Two service openings in a drone's upper deck each need a cover. There are two to a machine, so 200 a year.

The opening is 92 mm across and 63 mm long, with 8 mm corner radii. Measured forward from the body's centre it runs from y = 179 to 242. Six M3 threads wait under the deck at x = −52, 0 and 52, on the lines y = 170 and y = 252.

A plastic tank sits over the cover, with its underside 3.5 mm above the deck. Cover and screw heads must both fit below it; a button head is 1.65 mm high.

When the drone yaws, the body twists, and this opening weakens the deck. The cover has to carry shear across it. It must also keep spilt spray or petrol out of the electronics, and come off for service.

Height decides the thickness. With 3.5 mm under the tank and 1.65 mm for a button head, a 1 mm sheet leaves 0.85 mm free.

A flat plate is enough, because the load is shear in its own plane. I choose 6061-T6, laser-cut, with no bends. It measures 120 by 96 mm and overlaps the opening by 14 mm at the sides and at least 16 mm at the ends. That gives a broad land for a film of sealant that doesn't set, so the lid seals and still lifts off.

All six screws pass through 3.4 mm holes, 7 mm from the nearest edge. Spread along both ends, they tie the deck together across the gap. The corners are rounded to 4 mm.

The part in CadQuery (millimetres):

```python
"""Hatch lid. Drawn for the nose. It lies on the deck in a film of sealant that doesn't set."""

import cadquery as cq

CLEAR = {3: 3.4, 4: 4.5, 5: 5.5, 6: 6.6}  # ISO 273 medium
BODY_Y = 264  # half length
WINDOW_Y = 159
BULKHEAD_Y = WINDOW_Y + 1
HATCH_R = 8
LID_X, LID_SPAN, THIN_T = 60, (163, 259), 1
END_Y, BULKHEAD_LINE = BODY_Y - 12, BULKHEAD_Y + 10  # screw lines in the flanges
LID_SCREW_XS = (-52, 0, 52)
LID_SCREWS = [(x, y) for y in (END_Y, BULKHEAD_LINE) for x in LID_SCREW_XS]

holes = cq.Workplane("XY").pushPoints(LID_SCREWS).circle(CLEAR[3] / 2).extrude(THIN_T)

result = (
    cq.Workplane("XY", origin=(0, sum(LID_SPAN) / 2, 0))
    .rect(2 * LID_X, LID_SPAN[1] - LID_SPAN[0])
    .extrude(THIN_T)
    .edges("|Z")
    .fillet(HATCH_R / 2)
    .cut(holes)
)
```
